Hose water must stay out of a motor's terminal box, and the seal for it lies in the underside of the lid. Measured from the lid's middle, its groove has outer walls at 46.5 and 43.4 mm, is 3.2 mm wide along the sides and 1.3 mm deep, and its inner wall cuts off each corner by 10 mm; two M4 screws stand in opposite corners, 43.3 and 40.2 mm from the middle, outside the groove. The lid's outer lip lands on the box, whose rim is 4 mm wide and widens at each screw into a boss 9 mm square, centred on the screw; fitters take the lid off for wiring and the seal should come away with it, and 4,000 are needed a year.

The lid has only two screws, so the seal must be soft enough to close all round between them. Closed-cell foam gives way easily and takes up hardly any water. It is 2 mm thick in a groove of 1.3 mm, so it is squeezed by 35 %. The lid's lip stops the squeeze there, however hard the screws are turned.

The ring is 3 mm wide along the sides, with 0.1 mm of play to each wall of the groove. At two opposite corners the outline steps inward and passes inside the screws. Water that creeps down a screw is then still outside the seal.

It is cut in one piece on a steel-rule die, so there is no joint to leak. The foam is self-adhesive and stays in the lid when the box is opened. Turned over, the ring would not fit round the screws, so the adhesive must be on the program's upper face, at z = 2 mm.

CAD program (build123d, mm):

```python
"""Lid gasket."""

from math import radians, tan
from build123d import *

CUT = Mode.SUBTRACT
SIDES = (-1, 1)
DRAFT = 1.5
CLEAR = {4: 4.5, 5: 5.5, 6: 6.6, 10: 12}
FINS, FIN_PITCH, FIN_T, FIN_TIP = 8, 12.5, 2, 70
BANK_W = (FINS - 1) * FIN_PITCH + FIN_T
BOX_L = 95
BOX_TOP = 82
BOX_W = BANK_W - 2 * (BOX_TOP - FIN_TIP) * tan(radians(DRAFT))
LID_LIP = 1
LID_BOSS = 9
GASKET_W = 3
GASKET_PLAY = 0.1
GASKET_T = 2
LID_SCREWS = [(s * 43.3, -s * 40.2) for s in SIDES]


def octagon(half_x, half_y, corner):
    quarter = [(half_x, half_y - corner), (half_x - corner, half_y)]
    half = quarter + [(-x, y) for x, y in quarter[::-1]]
    return half + [(-x, -y) for x, y in half]


def lid_opening(inset):
    return octagon(BOX_L / 2 - inset, BOX_W / 2 - inset, LID_BOSS + 1)


GASKET_OPENING = lid_opening(LID_LIP + GASKET_PLAY + GASKET_W)


def gasket_outline(play=GASKET_PLAY):
    """Lies within the lid's outer lip, and passes inside the two screws."""
    x, y = BOX_L / 2 - LID_LIP - play, BOX_W / 2 - LID_LIP - play
    u, v = (abs(c) - CLEAR[4] / 2 - play for c in LID_SCREWS[0])
    half = [(x, y - 1.5), (x - 1.5, y), (-u, y), (-u, v), (-x, v)]
    return half + [(-a, -b) for a, b in half]


with BuildPart() as gasket:
    with BuildSketch():
        Polygon(*gasket_outline(), align=None)
        Polygon(*GASKET_OPENING, align=None, mode=CUT)
    extrude(amount=GASKET_T)

result = gasket.part
```
